The plate that turns a robot arm on its base. Datum: the turning axis; x forward, y left.

Below:
- Reducer, flange 440 on the axis, twelve M12 screws on a 410 circle, the first 15 degrees from x; its 130 pilot is centred at x -120.
- Cables rise through the axis, in a 50 hole.

Above:
- Motor at x -120: flange 180 square, 130 spigot, four M12 on a 215 circle, at 45 degrees to x. Its seat must lie 40 above the reducer's.
- Arm column, foot within a 390 circle centred at (182, 33). Its M16 threads: (84 and 288, -72 and 142), (65 and 307, 35), (186, -94 and 164). Two 10 mm dowels: (135, -94), (237, 164).
- Balancer bracket: x -282 to -125, y -270 to -245.
- Box bracket: x -244 to -232, an arch on two feet, y -180 to -60 and 130 to 200.

Peak loads: 15 kN m turning, 21 kN m tipping. Three a year; a crane lifts it.

Everything meets in one flat piece, so a thick plate does the job: S355, 45 mm, flame-cut to an outline that follows the bracket feet and the column. The two brackets weld straight onto it.

Welding warps plate, so the seats for reducer, motor and column are milled 2.5 mm deep, which leaves exactly 40 between reducer and motor. One 130 mm bore takes both the motor's spigot and the reducer's pilot and so lines them up.

A round seat over the corners of the motor's flange would run to x -246, under the arch of the box bracket, where a cutter can't reach all of it once the bracket is welded on. The motor's flange ends at x -210, so the seat is oblong and stops at x -215, which leaves 17 to the bracket for its weld and the cutter.

The column's eight screws come from below, and half of their heads fall under the reducer's flange. They are sunk 17 mm, just over a head's height, with 23 mm of plate left to clamp. Tipping puts about 21 / 0.204 / 3 = 34 kN on each of three screws, well within an M16's preload.

The dowel holes are reamed together with the column. Three M12 threads take lifting eyes.

The part in CadQuery (millimetres):

```python
"""Turntable."""

import math
import cadquery as cq

FREE = {3: 3.4, 4: 4.5, 5: 5.5, 6: 6.6, 8: 9, 10: 11, 12: 13.5, 16: 17.5, 20: 22}  # clearance holes


def grid(xs, ys):
    return [(x, y) for x in xs for y in ys]


def both(size, middle=0):
    return (middle - size, middle + size)


def ring(circle, count, first=45, middle=(0, 0)):
    """Points on a bolt circle."""
    turns = [math.radians(first + 360 * k / count) for k in range(count)]
    return [(middle[0] + circle / 2 * math.cos(t), middle[1] + circle / 2 * math.sin(t)) for t in turns]


A1_GEAR = dict(d=440, circle=410, count=12, screw=12, off=120)
MAIN_MOTOR = dict(circle=215, screw=12, spigot=130)
TABLE_T = 40
TABLE_SKIN = 2.5
COLUMN_BOLTS = grid(both(102, 186), both(107, 35)) + grid(both(121, 186), [35]) + grid([186], both(129, 35))
COLUMN_DOWELS, TABLE_EYES = [(135, -94), (237, 164)], [(-190, 195), (-150, -215), (200, -180)]  # M12 for lifting eyes
LUG_Y = -270
ARCH_X = -232


def motor_bolts(motor, middle=(0, 0)):
    return ring(motor["circle"], 4, 45, middle)


def case_bolts(gear, middle=(0, 0)):
    return ring(gear["circle"], gear["count"], 180 / gear["count"], middle)


A1_MOTOR_AT = (-A1_GEAR["off"], 0)
COLUMN_SINK = 17
COLUMN_FOOT, COLUMN_FOOT_D, TABLE_PLATE = (182, 33), 390, TABLE_T + 2 * TABLE_SKIN
MOTOR_SEAT = [(-215, -120), (20, -120), (20, 120), (-215, 120)]  # stops 17 short of the box bracket, and runs into the column's seat
OUTLINE = [
    (ARCH_X - 60, LUG_Y - 12),
    (-120, LUG_Y - 12),
    (-60, -232),
    (170, -232),
    (345, -90),
    (345, 170),
    (150, 232),
    (ARCH_X - 25, 232),
    (ARCH_X - 25, -170),
    (ARCH_X - 60, -215),
]

motor_seat = (
    cq.Workplane("XY", origin=(0, 0, TABLE_SKIN + TABLE_T))
    .polyline(MOTOR_SEAT)
    .close()
    .extrude(TABLE_SKIN)
    .edges("|Z")
    .fillet(40)
)

result = (
    cq.Workplane("XY")
    .polyline(OUTLINE)
    .close()
    .extrude(TABLE_PLATE)
    .edges("|Z")
    .fillet(25)
    # machined from below
    .pushPoints([(0, 0)])
    .circle((A1_GEAR["d"] + 6) / 2)
    .cutBlind(TABLE_SKIN)
    .pushPoints(COLUMN_BOLTS)
    .circle(26 / 2)
    .cutBlind(TABLE_SKIN + COLUMN_SINK)
    # machined from above
    .copyWorkplane(cq.Workplane("XY", origin=(0, 0, TABLE_PLATE)))
    .pushPoints([COLUMN_FOOT])
    .circle(COLUMN_FOOT_D / 2)
    .cutBlind(-TABLE_SKIN)
    .cut(motor_seat)
    .pushPoints([A1_MOTOR_AT])
    .hole(MAIN_MOTOR["spigot"])
    .pushPoints(COLUMN_BOLTS)
    .hole(FREE[16])
    .pushPoints(COLUMN_DOWELS)
    .hole(10)
    .pushPoints(TABLE_EYES)
    .hole(12)
    .pushPoints(motor_bolts(MAIN_MOTOR, A1_MOTOR_AT))
    .hole(MAIN_MOTOR["screw"])
    .pushPoints(case_bolts(A1_GEAR))
    .hole(A1_GEAR["screw"])
    .pushPoints([(0, 0)])
    .hole(50)  # the cables come up through the middle
)
```
